- Closes the underside of an electronics case that hangs inside a printer's base. It comes off for service with the printer on its side.
- Datum: the centre of the case's open edge; X to the frame's side beam, Y to the rear.
- Case: 148 × 270 outside.
- M3 threads in its walls, 7 in from the edge: +X wall at Y −115 and 55, −X wall at Y −115, rear wall at X −10.
- A USB socket fills the +X wall from Y 86 to 122, 2 to 16 in from the edge.
- The side beam's underside is 18 in from the edge, outside the +X wall.
- A fixed tray runs 77.5 from the datum on the −X side, from Y −55 to the rear.
- The bench is 7 below the edge.
- Load: its own weight. 800 a year.

The lid carries nothing, so 1 mm steel is enough; folded lips stiffen it and take the screws from the side, where no head adds to the height. Its underside is 2 below the case's edge and 5 above the bench.

Three lips, 14 deep, lie 0.5 outside the walls. They end 6 under the side beam. The +X lip stops at Y 75, which leaves the USB socket 11 clear. The −X lip runs the full length and passes the tray by 2, too little for a driver, which is why that side has one screw only, in front of the tray. The rear lip is 97.5 long and holds the fourth screw.

The front edge stays plain; the two screws 20 behind it hold that end down. With no lip there and no lead through the lid, it lifts straight off, because its lips have room. Side lips 148 apart, the case's own width, would have none: about 0.08 of paint on each of the four faces, the lid's and the case's, makes that 0.3 too tight. At 149 apart they keep 0.7 across the painted case, enough for lid and case each to be folded 0.3 off their width. It is laser-cut, bent three times and powder coated.

The part in FreeCAD (millimetres):

```python
"""Case lid. With the printer laid on its side it comes straight off the case's underside; no lead passes through it.
Drawn upside down: Z = 0 is the case's open edge and Z points down, out of the case, so top is the lid's underside."""

import FreeCAD as App
import Part
from FreeCAD import Vector

X, Y, Z = Vector(1, 0, 0), Vector(0, 1, 0), Vector(0, 0, 1)
CLEAR = {2: 2.6, 2.5: 2.9, 3: 3.4, 4: 4.5, 5: 5.5, 8: 8.5}  # clearance holes
THIN = 1
CASE_W = 148
CASE_L = 270
LID_SCREWS, LID_REAR_SCREW, LID_LIP, LID_LIP_END = [(1, -115), (1, 55), (-1, -115)], -10, 14, 75  # side and place
LID_PLAY = 0.5  # between each lip and its wall, for the paint on both and for folding


def block(x0, x1, y0, y1, z0, z1):
    return Part.makeBox(x1 - x0, y1 - y0, z1 - z0, Vector(x0, y0, z0))


def hole(shape, d, start, way, depth):
    return shape.cut(Part.makeCylinder(d / 2, depth, start, way))


def prism(points, way):
    return Part.Face(Part.makePolygon(points + points[:1])).extrude(way)


def fold(sheet, t, a, b, base, way, leg, relief=(0, 0)):
    """Bends sheet square along the outer corner a to b, from the panel that runs along base to the one along way.
    leg is the plain flange's height; relief notches the base that wide at a and at b."""
    line = b - a
    along = Vector(line).normalize()
    middle = (base + way).normalize()
    reach = 2 * t  # outer radius of the bend
    centre = a + (base + way) * reach
    sheet = sheet.cut(prism([a, a + base * reach, centre, a + way * reach], line))

    outer, inner = ([centre - v * k for v in (way, middle, base)] for k in (reach, reach - t))
    tip = a + way * leg
    profile = Part.Wire([
        Part.Arc(*outer).toShape(),
        Part.makeLine(outer[2], tip),
        Part.makeLine(tip, tip + base * t),
        Part.makeLine(tip + base * t, inner[2]),
        Part.Arc(inner[2], inner[1], inner[0]).toShape(),
        Part.makeLine(inner[0], outer[0]),
    ])
    sheet = sheet.fuse(Part.Face(profile).extrude(line))

    for end, out, wide in ((a, along * -1, relief[0]), (b, along, relief[1])):
        if wide:
            deep = base * (reach + t / 2)
            sheet = sheet.cut(prism([end - base, end + deep, end + deep + way * t, end - base + way * t], out * wide))
    return sheet.removeSplitter()


w, l, front, t, top = CASE_W / 2 + LID_PLAY, CASE_L / 2 + LID_PLAY, -CASE_L / 2, THIN, 1 + THIN  # w and l reach to the lips' inner faces
lid = block(-w - t, w + t, front, l + t, 1, top)
lid = fold(lid, t, Vector(-w - t, front, top), Vector(-w - t, l + t, top), X, Z * -1, LID_LIP)
lid = fold(lid, t, Vector(w + t, front, top), Vector(w + t, LID_LIP_END, top), X * -1, Z * -1, LID_LIP, (0, t))
lid = fold(lid, t, Vector(LID_REAR_SCREW - 12, l + t, top), Vector(w + t, l + t, top), Y * -1, Z * -1, LID_LIP, (t, 0))
for side, y in LID_SCREWS:
    lid = hole(lid, CLEAR[3], Vector(side * w, y, -7), X * side, t)
lid = hole(lid, CLEAR[3], Vector(LID_REAR_SCREW, l, -7), Y, t)

result = lid
Part.show(result)
```
